This part is the foot of a vehicle's water monitor and holds its fixed upright spigot. Heights are from the underside.

- Sits metal to metal on a flat-faced JIS B2220 10K flange 50A, 16 mm thick: four 19 mm holes on a 120 mm circle. M16 × 30 bolts with 3 mm washers come from below and must not stand out on top.
- The hardened steel spigot measures 82.06 mm across from 4 to 23 mm, with a head 88 mm across and 4 mm high that ends flush with the underside.
- A 5 mm wide key, 16 mm long and centred at 13.5 mm, stands 2 mm out of the spigot.
- Lift on the spigot 5.2 kN; jet force 800 N, 330 mm up; a person's pull of 500 N at the nozzle, up to 712 mm up or 424 mm off the axis (212 N m of twist).
- A housing turns above, from 26 mm up.
- Outdoors and wet. 400 a year.

The flange must grip the spigot, carry its lift and take bolts from below. I plasma cut a blank of 304 and turn it, because the face, bore and recess must run true to each other; 304 needs no paint.

The plate is 150 mm across and 12 mm thick. The bolts enter 30 − 16 − 3 = 11 mm, so the tapped M16 holes hide their ends. Twelve millimetres is short for a shrink fit that resists 500 × 0.712 = 356 N m of tilt, so a 96 mm hub carries the bore up to 23 mm, 3 mm below the turning housing. A 3 mm radius joins hub and plate.

The bore is 82 mm, which gives 0.06 mm of shrink; fit and key share the twist. The recess below it, 88.2 × 4 mm, takes the spigot's head, so lift presses on a shoulder and not on the fit. The keyway is 2.3 mm deep and runs right through, so it can be broached; 4.7 mm of hub remains behind it.

CAD program (build123d, mm):

```python
"""Base flange."""

from build123d import *

KEY_W = 5
KEY_IN_HUB = 2.3
FLANGE_D, FLANGE_T, FLANGE_CIRCLE = 150, 12, 120  # lies metal to metal on a flat-faced JIS B2220 10K flange 50A, with no gasket for the bolts to bend it over
FLANGE_BOLT = 16  # tapped for that standard's bolts, M16 x 30 with washers, from below, which end inside the flange
FLANGE_CLOCK = 11.5
FLANGE_HUB_R, FLANGE_HUB_TOP, FLANGE_ROOT = 48, 23, 3
SPIGOT_FIT = 82
SPIGOT_HEAD, SPIGOT_HEAD_T = 88, 4  # sunk flush in the flange's face: it takes the water's lift


def half_section(points, plane=Plane.XZ):
    with BuildSketch() as section:
        with BuildLine():
            for a, b in zip(points, points[1:] + points[:1]):
                if len(b) == 3:
                    RadiusArc(a[:2], b[:2], b[2])
                else:
                    Line(a[:2], b)
        make_face()
    return plane * section.sketch


def backward(points):
    """The same outline, run the other way."""
    return [(*a[:2], -b[2]) if len(b) == 3 else a[:2] for a, b in zip(points, points[1:] + [()])][::-1]


def flange_outline():
    r, hub = FLANGE_D / 2, FLANGE_HUB_R
    return [(r - 1, 0), (r, 1), (r, FLANGE_T - 1), (r - 1, FLANGE_T), (hub + FLANGE_ROOT, FLANGE_T), (hub, FLANGE_T + FLANGE_ROOT, FLANGE_ROOT), (hub, FLANGE_HUB_TOP - 0.5), (hub - 0.5, FLANGE_HUB_TOP)]


def flange_bore():
    head, r = SPIGOT_HEAD / 2 + 0.1, SPIGOT_FIT / 2
    return [(head, 0), (head, SPIGOT_HEAD_T), (r + 0.5, SPIGOT_HEAD_T), (r, SPIGOT_HEAD_T + 0.5), (r, FLANGE_HUB_TOP - 0.5), (r + 0.5, FLANGE_HUB_TOP)]


with BuildPart() as flange:
    revolve(half_section(flange_outline() + backward(flange_bore())), Axis.Z)
    Box(SPIGOT_FIT / 2 + KEY_IN_HUB, KEY_W, FLANGE_HUB_TOP, align=(Align.MIN, Align.CENTER, Align.MIN), mode=Mode.SUBTRACT)
    with PolarLocations(FLANGE_CIRCLE / 2, 4, FLANGE_CLOCK):
        Hole(FLANGE_BOLT / 2)

result = flange.part
```
